Stray magnetic fields spoil the colours of a picture tube, so its funnel needs a magnetic screen. From the tube's axis and the monitor's front plane: four M5 bolts at x = ±278, z = ±228 offer nut faces at 124 mm depth. The glass is 560 × 432 mm at 120 mm depth, 510 × 384 at 150 and 390 × 296 at 190, and must not be touched. Steel stays stand at x = ±295.

The part also carries two 8 mm thick degaussing loops of 330 g, tied at x = ±272, z = ±70 and ±150. One lies above the axis and one below; they run along z = ±172 and ±202, and at the sides along x = ±222 and ±272. A 90 g resistor block sits at x = 80, z = 187, on M3 screws 76 mm apart. Two earthing springs pull 13 N each at x = ±212, z = −70. It is used indoors, at 20,000 a year.

The screen has to be magnetic, so it is galvanised steel, 1.2 mm thick, blanked and bent from one sheet. It forms a shallow box, 580 × 428 mm, open to the front. Its back plate ends at 190 mm depth and has a 416 × 320 mm window that clears the funnel by more than 10 mm at top, bottom and sides, measured across the plate. Square to the sloping glass about 6 mm remain at the sides and 7 mm at top and bottom. The plate round the window is wide enough to hold the loops on its front face.

The side skirts are 65 mm deep. Those at top and bottom are 58 mm, because the glass comes closer there: at their front edge about 5 mm remain. At the four corners 20 mm wide strips run on and turn outward as ears with 5.5 mm holes for the tube bolts. The skirts are not joined at the corners, so nothing is welded.

Pairs of 3.2 mm holes take the cable ties, two single ones the springs, and two 4.2 mm holes take pressed-in nuts for the resistor block.

The model, in FreeCAD:

```python
"""Shield."""

import FreeCAD as App
import Part
from FreeCAD import Vector

HEIGHT = 503
MOUNT_Y = 119
BOLT_X, BOLT_Z = 278, 228
BOLTS = [(i * BOLT_X, k * BOLT_Z) for i in (-1, 1) for k in (-1, 1)]
SHIELD, SHIELD_Y, SHIELD_T, SHIELD_WINDOW = (580, 428), 190, 1.2, (416, 320)
SHIELD_SKIRT, SHIELD_SIDE, SHIELD_GAP, SHIELD_CORNER, EAR_W, EAR_Z = 58, 65, 4, 60, 20, 240
EAR_Y = MOUNT_Y + 5  # on the tube nuts
COIL_OUT = (272, 202)
TIES = [(x, z) for x in (-COIL_OUT[0], COIL_OUT[0]) for z in (-150, -70, 70, 150)]
HOOK_X = 212
HOOK_Z = -70
TIE_HOLE, TIE_HOLES = 3.2, [(x + dx, z) for x, z in TIES for dx in (-4.5, 4.5)] + [(-HOOK_X, HOOK_Z), (HOOK_X, HOOK_Z)]
BLOCK_AT, BLOCK_PITCH = (80, 187), 76
SHEET_CORNER = 3
CLINCH_D = {3: 4.2, 4: 5.4}

X, Y, Z = Vector(1, 0, 0), Vector(0, 1, 0), Vector(0, 0, 1)


def edges_along(shape, axis):
    """Straight edges of a shape that are parallel to an axis."""
    return [
        e
        for e in shape.Edges
        if isinstance(e.Curve, Part.Line) and abs(e.Curve.Direction.dot(axis)) > 0.9999
    ]


def centred_box(length, width, height, y):
    """Box centred on (0, y, 0)."""
    return Part.makeBox(length, width, height, Vector(-length / 2, y - width / 2, -height / 2))


def holes(d, places):
    """Round cutters of diameter d, from the monitor's front plane to the back of the shield."""
    return [Part.makeCylinder(d / 2, SHIELD_Y, Vector(px, 0, pz), Y) for px, pz in places]


def block_screws():
    return [(BLOCK_AT[0] + k * BLOCK_PITCH / 2, BLOCK_AT[1]) for k in (-1, 1)]


def inner_bend(edge):
    """Whether an edge of the sheet with the ears is on the inside of a bend."""
    return EAR_Y + t / 2 < edge.CenterOfMass.y < SHIELD_Y - t / 2


def at_bend(edge):
    """Whether an edge of the sheet with the ears is away from the ear tips."""
    return abs(edge.CenterOfMass.z) < EAR_Z - 1


t, z = SHIELD_T, SHIELD[1] / 2

# Back plate with the top and bottom skirts and the ears, bent at an inner radius of t
half = [
    (SHIELD_Y - t, z - t),
    (EAR_Y, z - t),
    (EAR_Y, EAR_Z),
    (EAR_Y + t, EAR_Z),
    (EAR_Y + t, z),
    (SHIELD_Y, z),
]
front_x = BOLT_X + EAR_W / 2
profile = [Vector(-front_x, py, pz) for py, pz in half + [(py, -pz) for py, pz in reversed(half)]]
front = Part.Face(Part.makePolygon(profile + profile[:1])).extrude(Vector(2 * front_x, 0, 0))
front = front.makeFillet(t, [e for e in edges_along(front, X) if at_bend(e) and inner_bend(e)])
front = front.makeFillet(2 * t, [e for e in edges_along(front, X) if at_bend(e) and not inner_bend(e)])
front = front.makeFillet(SHEET_CORNER, [e for e in edges_along(front, Y) if not at_bend(e)])

# Between the ears the skirts end further back
front = front.cut(
    centred_box(2 * BOLT_X - EAR_W, SHIELD_Y, HEIGHT, SHIELD_Y - SHIELD_SKIRT - SHIELD_Y / 2)
)

# Sides
side_length = SHIELD[1] - 2 * SHIELD_GAP
side_middle = SHIELD_Y - SHIELD_SIDE / 2
inside = centred_box(SHIELD[0] - 2 * t, SHIELD_SIDE, side_length, side_middle - t)
inside = inside.makeFillet(t, [e for e in edges_along(inside, Z) if e.CenterOfMass.y > side_middle])
sides = centred_box(SHIELD[0], SHIELD_SIDE, side_length, side_middle)
sides = sides.makeFillet(2 * t, [e for e in edges_along(sides, Z) if e.CenterOfMass.y > side_middle])
sides = sides.cut(inside)
sides = sides.makeFillet(
    SHEET_CORNER, [e for e in edges_along(sides, X) if e.CenterOfMass.y < side_middle]
)

window = centred_box(SHIELD_WINDOW[0], SHIELD_Y, SHIELD_WINDOW[1], SHIELD_Y / 2)
window = window.makeFillet(SHIELD_CORNER, edges_along(window, Y))

cutters = (
    [window]
    + holes(5.5, BOLTS)
    + holes(TIE_HOLE, TIE_HOLES)
    + holes(CLINCH_D[3], block_screws())
)
shield = front.fuse(sides).removeSplitter().cut(cutters).removeSplitter()

result = shield
Part.show(result)
```
